- 150 a year, for a mobile robot whose battery slides in from the tail.
- The part carries and guides the pack under the deck.
- Datum: the deck's underside, on the centre plane, at the rear wall's outer face.
- Pack: 204 wide, 80 high, 600 long, 12.5 kg. Its underside runs 98.5 below the deck, and it fills 0 to 600 forward.
- Deck: 3 mm sheet with eight 4.5 mm holes, 114 to each side, at 68, 233, 403 and 558 forward. They are reached only from above.
- Wheel motors lie below, their tops 104 under the deck.
- Wall flanges under the deck leave 35 to 601 forward free. The chassis sides are 156 from the centre.
- Load: the pack at 3 g, 370 N. Dry, with some dust; -25 to 50 °C.

Only 5.5 mm separates the pack's underside from the motors, so the floor must be thin. A hat section bent from 1.5 mm aluminium 5052 leaves 4 mm over the motors and needs only a laser and a press brake.

The channel is 206 wide inside, 1 mm clear of the pack on each side, and 543 long, which keeps it off the wall flanges. Its lips lie flat against the deck. Since screws can only come from above, each lip has four M4 clinch nuts; at 3 g each of the eight carries 370 / 8 = 46 N.

Three windows of 140 × 150 in the floor and three of 140 × 52 in each side take out about 0.4 kg. The floor windows leave a 28 mm runner along each edge for the pack to slide on, and their corners are rounded to 12 mm.

The part in CadQuery (millimetres):

```python
"""Battery tray, drawn where it sits in the robot: the brief's datum is at x = 0, y = 318, z = 244, forward is -y and up is +z."""

import cadquery as cq


def pair(x, y=0):
    return [(-x, y), (x, y)]


def mirrored(half):
    """A whole outline or section from its right half."""
    return [(-x, y) for x, y in half[::-1] if x] + half


CLINCH = {4: (5.4, 7.9, 2), 5: (6.4, 8.7, 2), 6: (8.7, 11, 4)}  # shank, body and height of the self-clinching nuts
DECK_Z = 244
BATTERY, BATTERY_Z = (204, 600, 80), 185.5  # slides out of the tail, over the motors
RUNWAY_T, RUNWAY_Y, RUNWAY_HALF, RUNWAY_LIP = 1.5, (-262, 281), BATTERY[0] / 2 + 1, 122.5  # the battery's tray hangs under the deck
RUNWAY_SCREWS = [(x, y) for x, _ in pair(114) for y in (-240, -85, 85, 250)]
RUNWAY_WINDOWS, RUNWAY_WINDOW = (-165, 10, 185), (140, 150, 52)  # their y; their length, and their width in the floor and in the sides
RUNWAY_LEVELS = BATTERY_Z - (BATTERY[2] + RUNWAY_T) / 2, DECK_Z - RUNWAY_T / 2
RUNWAY_RADIUS = 2  # inside the bends


def is_bend(edge):
    return abs(edge.Center().x) < RUNWAY_HALF + 2 * RUNWAY_T


def is_inside(edge):
    return RUNWAY_LEVELS[0] < edge.Center().z < RUNWAY_LEVELS[1]


def make_battery_tray():
    length, in_floor, in_side = RUNWAY_WINDOW
    floor, deck = RUNWAY_LEVELS
    t = RUNWAY_T / 2
    outer = RUNWAY_HALF + RUNWAY_T
    below = mirrored([(outer, floor - t), (outer, deck - t), (RUNWAY_LIP, deck - t)])
    above = mirrored([(RUNWAY_HALF, floor + t), (RUNWAY_HALF, deck + t), (RUNWAY_LIP, deck + t)])

    # Bent sheet
    tray = (
        cq.Workplane("XZ", origin=(0, RUNWAY_Y[1], 0))
        .polyline(below + above[::-1])
        .close()
        .extrude(RUNWAY_Y[1] - RUNWAY_Y[0])
    )
    tray = tray.edges("|Y").filter(lambda e: is_bend(e) and is_inside(e)).fillet(RUNWAY_RADIUS)
    tray = tray.edges("|Y").filter(lambda e: is_bend(e) and not is_inside(e)).fillet(RUNWAY_RADIUS + RUNWAY_T)

    # Screw holes in the lips
    screws = (
        cq.Workplane("XY", origin=(0, 0, DECK_Z))
        .pushPoints(RUNWAY_SCREWS)
        .circle(CLINCH[4][0] / 2)
        .extrude(-RUNWAY_T)
    )

    # Windows in the floor and in the sides
    floor_windows = (
        cq.Workplane("XY", origin=(0, 0, floor))
        .pushPoints([(0, y) for y in RUNWAY_WINDOWS])
        .box(in_floor, length, 2 * RUNWAY_T)
        .edges("|Z")
        .fillet(12)
    )
    side_windows = (
        cq.Workplane("YZ", origin=(0, 0, sum(RUNWAY_LEVELS) / 2))
        .pushPoints([(y, 0) for y in RUNWAY_WINDOWS])
        .box(length, in_side, 2 * RUNWAY_LIP)
        .edges("|X")
        .fillet(12)
    )
    return tray.cut(screws).cut(floor_windows).cut(side_windows)


result = make_battery_tray()
```
